- Front end of the servo motor that turns a palletizing robot's tool: it carries the front bearing and mounts the motor.
- Datum: the mounting face; the shaft points forward.
- Ahead: a bore of 80 H7, 11 mm deep, and four M10 threads on a 165 mm circle at 45°. Reducer oil stands beyond it.
- Behind: the motor housing's flat end at 28 mm, with a bore of 117 mm. Four M6 tie screws run back through it on a 131 mm circle, also at 45°.
- Bearing 6205 (25 × 52 × 15) lies from 13 to 28 mm behind the face, and a spring pushes it forward. A lip seal 25 × 40 × 7 sits ahead of it.
- Torque 30 N·m at peak. Mounting screws go in from behind, past a housing 130 mm square, whose corners are cut to 147 mm across.
- Yearly need: 40.

Everything that must run true here is round and on one axis, so the shield is turned from square bar, with bearing seat, pilot and register concentric. Aluminium 6061 machines fast and is ample for 30 N·m. At 40 a year a casting would not repay its pattern.

The 79.96 mm pilot is 10 mm long. Its O-ring groove is 4 mm wide with a 75.2 mm root, so a 3 mm cord is squeezed by 20% against the oil. Behind, a 4 mm register of 116.96 mm centres the housing.

The bearing stops against a 44 mm step, and the seal has a 40 mm bore in front of it.

The flange stays 140 mm square, with its corners turned to 191 mm. That leaves 7.5 mm of metal outside the 11 mm screw holes at the corners, and 6 mm at the flat sides. The tie screws' heads sink 17 mm, below the mounting face, and bear on the remaining 11.

The part in CadQuery (millimetres):

```python
"""Small shield."""

import math
import cadquery as cq

CLEAR = {3: 3.4, 4: 4.5, 5: 5.5, 6: 6.6, 8: 9, 10: 11, 12: 13.5, 16: 17.5, 20: 22, 24: 26}
CAP_HEAD = {3: (5.5, 2.5), 4: (7, 3), 5: (8.5, 4), 6: (10, 5), 8: (13, 6), 10: (16, 8), 12: (18, 10), 16: (24, 14), 20: (30, 17)}  # ISO 4762: head, key
LEAD = 0.8  # lead-in chamfer of seats, spigots and shaft ends
PLAY = 0.04  # off a spigot's diameter, in an H7 seat

flange, body, corner = 140, 130, 26
circle, screw = 165, 10
pilot, stator = 80, 115
front_outside, front_width = 52, 15
seal = 40
tie, sink = 6, 17

SHIELD_T = 28
PILOT_H = 10
REGISTER_H = 4
STATOR_RELIEF = 2
GROOVE = (3, 7)
GROOVE_DROP = 4.8

tie_circle = stator / 2 + (body - corner) / math.sqrt(2)
rim = (circle + 2.6 * screw) / 2
register = (stator + STATOR_RELIEF - PLAY) / 2
spigot = (pilot - PLAY) / 2
root = (pilot - GROOVE_DROP) / 2

back = -SHIELD_T - REGISTER_H
seat_floor = front_width - SHIELD_T
seat = front_outside / 2
shoulder = seat - 4
bore = seal / 2

# The front shield's outer line, with the O-ring's groove in the pilot
outer = [
    (register - LEAD, back),
    (register, back + LEAD),
    (register, -SHIELD_T),
    (rim, -SHIELD_T),
    (rim, 0),
    (spigot, 0),
    (spigot, GROOVE[0]),
    (root, GROOVE[0]),
    (root, GROOVE[1]),
    (spigot, GROOVE[1]),
    (spigot, PILOT_H - LEAD),
    (spigot - LEAD, PILOT_H),
]

# its bore, from the pilot's end back to the bearing; every proud corner has a lead-in
inner = [
    (bore + LEAD, PILOT_H),
    (bore, PILOT_H - LEAD),
    (bore, seat_floor + 2 + LEAD),
    (bore + LEAD, seat_floor + 2),
    (shoulder, seat_floor + 2),
    (shoulder, seat_floor + LEAD),
    (shoulder + LEAD, seat_floor),
    (seat, seat_floor),
    (seat, back + LEAD),
    (seat + LEAD, back),
]

shield = (
    cq.Workplane("XZ")
    .polyline(outer + inner)
    .close()
    .revolve(360, (0, 0, 0), (0, 1, 0))
    .intersect(cq.Workplane("XY").box(flange, flange, 200))
)

# Flange screws and sunk tie screws, from the flange's front face
shield = (
    shield.copyWorkplane(cq.Workplane("XY"))
    .polarArray(circle / 2, 45, 360, 4)
    .hole(CLEAR[screw])
    .copyWorkplane(cq.Workplane("XY"))
    .polarArray(tie_circle / 2, 45, 360, 4)
    .cboreHole(CLEAR[tie], CAP_HEAD[tie][0] + 1, sink)
)

result = shield
```
